This is the foot of a tabletop robot arm. Datum: the arm's vertical turning axis at table level, x forward, z up.

It holds a servo case, 45.2 × 24.7 × 32 mm, with a ridge 13 wide and 1.5 high on top and bottom. The output points up on the axis, the mid-plane is at z = 46.5 and the tail at x = −35. M2 tapping screws enter the case at y = ±10.25, at x = −29 on top and x = −32.8 below. A lead with an 8.6 × 3.4 mm plug comes from behind to the case's underside at x = −14.2, y = −4.8. A second such plug sits beside it at y = 4.8; its lead leaves sideways below z = 20, to the shoulder.

A separate band slides down round the foot and the case, from z = 37.5 to 70.5. Two M2 tapping screws hold it, one in each side of the foot at x = −49.5, z = 48. A wedge slides into the foot from the front. Two more such screws hold it: they enter the foot at x = 6.5, y = ±12.7, z = 9 and run back and outward at 45°.

The shoulder turns 110° each way and needs all space above z = 20 ahead of x = −12. At the ends of its turn it also passes over the foot behind that, at z = 74. Above z = 20 stay within 37 mm of width. The foot may cover 125 × 100 mm of table, held by M4 screws or clamps. Tipping and turning moments reach 2.9 N m each. Indoors, to 35 °C; 1,000 a year.

The servo sits high and the shoulder sweeps round it, so the base becomes a narrow tower on low, wide wings. I print it in PLA on its back: the servo pocket then opens upward on the printer, and the case later slides in tail first.

The tower is 36 mm wide and 72 high. The pocket has 0.1 to 0.15 mm play a side and grooves for the ridges. Two screws from above and two from below each clamp 1.9 mm of plastic.

A tunnel under the tower, 18.4 mm wide at its narrowest, passes both plugs, 18.2 mm across side by side, to the case's underside.

The wings are 15 mm high and spread the foot to 111 × 86.5 mm. Their four 5 mm holes are at least 55 mm apart across, so 2.9 N m makes a couple of at most 53 N. Diamond holes lighten them, and sole ribs 1.6 mm wide run underneath.

The part in CadQuery (millimetres):

```python
"""Base."""

import cadquery as cq

SERVO_NOSE, SERVO_TAIL, SERVO_HALF, SERVO_FACE = 10.2, 35, 12.35, 16
RIDGE_HALF = 6.5
RIDGE_TOP = 17.5
MOUNT_ACROSS = 10.25
MOUNT_FRONT = 29
MOUNT_REAR = 32.8
MOUNT_PILOT, MOUNT_DEEP = 1.6, 5.5
PUSH = 0.1
PLAY = 0.15
GROOVE_PLAY = 0.3
LEAD_IN, NOZZLE_ROUND = 0.6, 0.5
POCKET_HALF, POCKET_FACE, GROOVE_HALF, GROOVE_TOP = SERVO_HALF + PLAY, SERVO_FACE + PUSH, RIDGE_HALF + GROOVE_PLAY, RIDGE_TOP + GROOVE_PLAY
M2_CLEAR, M2_HEAD, M2_GRIP = 2.2, 4.2, 2
THROUGH = 80
BASE_BACK, TOWER_HALF, TOWER_TOP, TOWER_KNEE, TOWER_CHEEK = -61, 18, 72, -36, (-24.5, 14)
TOWER_NOSE, TOWER_FOOT_NOSE = [(-9, 0, 8)], [(-19.5, 11)]
TOWER_BORE, TOWER_BORE_AT, TOWER_BORE_EDGE = 13.5, -45.5, 2
TOWER_PAD, TOWER_PAD_HALF, TOWER_PAD_HIGH = (-24, -21, -15), 4, 1.5
SERVO_1_HIGH = 46.5
TUNNEL_HALF, TUNNEL_HIGH, TUNNEL_LOW, THROAT_HALF = 10.6, 29, 25.5, 9.2
TUNNEL_PLAN = [(BASE_BACK, TUNNEL_HALF), (-29, TUNNEL_HALF), (-26, THROAT_HALF), (0, THROAT_HALF)]
WING_TOP, WING_EDGE, WING_CORNER, WING_HALF, WING_TOE, TOE_HALF = 15, 2, 3, 55.5, 25.5, 23
RIB_HIGH, RIB_WIDE, RIB_PITCH, RIBS = 2.4, 1.6, 7.6, 6
HEEL_HALF = WING_HALF - 2 * RIB_PITCH
WING_OUTLINE = [*TUNNEL_PLAN, (WING_TOE, TOE_HALF, WING_CORNER), (WING_TOE, 31.5, WING_CORNER), (-15.5, WING_HALF, WING_CORNER),
                (-25, WING_HALF, WING_CORNER), (-45, HEEL_HALF, WING_CORNER), (BASE_BACK, HEEL_HALF)]
LATTICE_START, LATTICE_ALONG, LATTICE_BACK, LATTICE_HOLE = cq.Vector(-19.5, 48.7), cq.Vector(9.6, -5.5), cq.Vector(-7.55, -4.6), (8.6, 5.4)
LATTICE_ROWS = [range(4), range(5), range(5), range(5), range(1, 4)]
HEEL_HOLE, TOE_HOLE, TABLE_HOLE_D, TABLE_HEAD = (-53.5, 31.8), (17.5, 27.5), 5, (8.5, 2)  # for M4 bolts
WEDGE_SLOPE = (TOE_HALF - THROAT_HALF) / WING_TOE
WEDGE_SCREW_AT = 6.5
WEDGE_SCREW_HIGH = 9
WEDGE_BOSS = (5, 5.5)
BAND_SCREW = (-49.5, 48)
WEDGE_SCREW = cq.Plane((WEDGE_SCREW_AT, THROAT_HALF + WEDGE_SCREW_AT * WEDGE_SLOPE, WEDGE_SCREW_HIGH), (0, 0, 1), (1, -1, 0))
TAIL_SCREWS = [(face, -back, way * MOUNT_ACROSS) for face, back in ((1, MOUNT_FRONT), (-1, MOUNT_REAR)) for way in (1, -1)]


def outline(corners):
    """A closed outline; a corner with a third number is rounded to that radius."""
    points = [c[:2] for c in corners]
    sketch = cq.Sketch().polygon([*points, points[0]])
    for x, y, radius in [c for c in corners if len(c) == 3]:
        sketch = sketch.vertices(cq.selectors.NearestToPointSelector((x, y, 0))).fillet(radius).reset()
    return sketch


def mirrored(half):
    """The corners of a whole outline from those on its +y side."""
    return half + [(c[0], -c[1], *c[2:]) for c in reversed(half) if c[1]]


def prism(corners, low, high):
    """An outline raised from one height to another."""
    return cq.Workplane(origin=(0, 0, low)).placeSketch(outline(corners)).extrude(high - low)


def spread(tool, places):
    """Copies of a tool, one at each place."""
    shape = tool.val()
    return cq.Workplane().pushPoints(places).eachpoint(lambda loc: shape.moved(loc), True)


def rounds(z, places, d, depth):
    return cq.Workplane(origin=(0, 0, z)).pushPoints(places).circle(d / 2).extrude(depth)


def teardrops(z, places, d, depth):
    """Teardrops pointed at +x, for holes that lie on the printer."""
    r = d / 2
    flank = r * 0.5 ** 0.5
    drop = (
        cq.Workplane(origin=(0, 0, z))
        .moveTo(flank, flank)
        .threePointArc((-r, 0), (flank, -flank))
        .lineTo(2 * flank, 0)
        .close()
        .extrude(depth)
    )
    return spread(drop, places)


def tower_plan(nose):
    return mirrored([(BASE_BACK, TOWER_HALF, 1.5), (TOWER_KNEE, TOWER_HALF, 4), TOWER_CHEEK, *nose])


seat_low, seat_top = SERVO_1_HIGH - POCKET_FACE, SERVO_1_HIGH + POCKET_FACE
lattice = [LATTICE_START + LATTICE_ALONG * i + LATTICE_BACK * k for k, row in enumerate(LATTICE_ROWS) for i in row]

# Wings, on a sole of ribs that run unbroken under the lattice
base = (
    prism(WING_OUTLINE, 0, WING_TOP)
    .faces(">Z")
    .edges()
    .filter(lambda e: e.Center().y > TUNNEL_HALF + 1 and e.Center().x > BASE_BACK + 1)
    .fillet(WING_EDGE)
)
for k in range(RIBS):
    outer = WING_HALF - k * RIB_PITCH - RIB_WIDE
    inner = max(outer - RIB_PITCH, TUNNEL_HALF) + RIB_WIDE
    base = base.cut(
        cq.Workplane(origin=(BASE_BACK + RIB_WIDE, inner, 0))
        .box(WING_TOE - BASE_BACK - RIB_WIDE, outer - inner, RIB_HIGH, centered=False)
    )
diamond = mirrored([(LATTICE_HOLE[0] / 2, 0, NOZZLE_ROUND), (0, LATTICE_HOLE[1] / 2), (-LATTICE_HOLE[0] / 2, 0, NOZZLE_ROUND)])
base = (
    base.cut(spread(prism(diamond, RIB_HIGH, RIB_HIGH + WING_TOP), lattice))
    .cut(teardrops(0, [HEEL_HOLE, TOE_HOLE], TABLE_HOLE_D, WING_TOP))
    .cut(rounds(WING_TOP, [HEEL_HOLE, TOE_HOLE], TABLE_HEAD[0], -TABLE_HEAD[1]))
    .union(cq.Workplane(WEDGE_SCREW).workplane(offset=-1).circle(WEDGE_BOSS[0] / 2).extrude(-WEDGE_BOSS[1]))
    .cut(cq.Workplane(WEDGE_SCREW).workplane(offset=M2_GRIP).circle(MOUNT_PILOT / 2).extrude(-M2_GRIP - MOUNT_DEEP))
    .mirror("XZ", union=True)
)

# Tower, with the pocket of servo 1 and a tunnel for the first lead
base = (
    base.union(prism(tower_plan(TOWER_FOOT_NOSE), WING_TOP, seat_low))
    .union(prism(tower_plan([]), seat_low, seat_top))
    .union(prism(tower_plan(TOWER_NOSE), seat_top, TOWER_TOP))
    .faces(">Z")
    .edges()
    .fillet(1)
)

# The room for the case, with grooves for its ridges and a lead-in where it opens
for half, face in ((POCKET_HALF, POCKET_FACE), (GROOVE_HALF, GROOVE_TOP)):
    base = base.cut(
        cq.Workplane(origin=(-SERVO_TAIL, 0, SERVO_1_HIGH))
        .box(SERVO_TAIL + SERVO_NOSE, 2 * half, 2 * face, centered=(False, True, True))
    )
base = base.cut(
    cq.Workplane("YZ", origin=(TOWER_CHEEK[0] - LEAD_IN, 0, SERVO_1_HIGH))
    .rect(2 * POCKET_HALF, 2 * POCKET_FACE)
    .workplane(offset=LEAD_IN)
    .rect(2 * (POCKET_HALF + LEAD_IN), 2 * (POCKET_FACE + LEAD_IN))
    .loft(ruled=True)
)

roof = [(BASE_BACK, TUNNEL_LOW), (TOWER_KNEE, TUNNEL_LOW), (TOWER_BORE_AT, TUNNEL_HIGH), (BASE_BACK, TUNNEL_HIGH)]
base = (
    base.cut(prism(mirrored(TUNNEL_PLAN), 0, TUNNEL_LOW))
    .cut(cq.Workplane("XZ").polyline(roof).close().extrude(TUNNEL_HALF, both=True))
    .cut(teardrops(WING_TOP, [(TOWER_BORE_AT, 0)], TOWER_BORE, TOWER_TOP))
)
bore_edges = [e for wire in base.faces(">Z").val().innerWires() for e in wire.Edges()]
base = base.newObject(bore_edges).fillet(TOWER_BORE_EDGE)

pad = [(TOWER_PAD[0], TOWER_TOP), (TOWER_PAD[2], TOWER_TOP), (TOWER_PAD[2], TOWER_TOP + TOWER_PAD_HIGH, 1), (TOWER_PAD[1], TOWER_TOP + TOWER_PAD_HIGH, 3)]
base = base.union(cq.Workplane("XZ").placeSketch(outline(pad)).extrude(TOWER_PAD_HALF, both=True))

# Counterbored holes for the M2 screws that hold the case
for face in (1, -1):
    places = [s[1:] for s in TAIL_SCREWS if s[0] == face]
    base = (
        base.cut(rounds(SERVO_1_HIGH + face * SERVO_FACE, places, M2_CLEAR, face * M2_GRIP))
        .cut(teardrops(SERVO_1_HIGH + face * (SERVO_FACE + M2_GRIP), places, M2_HEAD, face * THROUGH))
    )

for way in (1, -1):
    base = base.cut(
        cq.Workplane("XZ")
        .workplane(offset=way * TOWER_HALF)
        .moveTo(*BAND_SCREW)
        .circle(MOUNT_PILOT / 2)
        .extrude(-way * MOUNT_DEEP)
    )

result = base
```
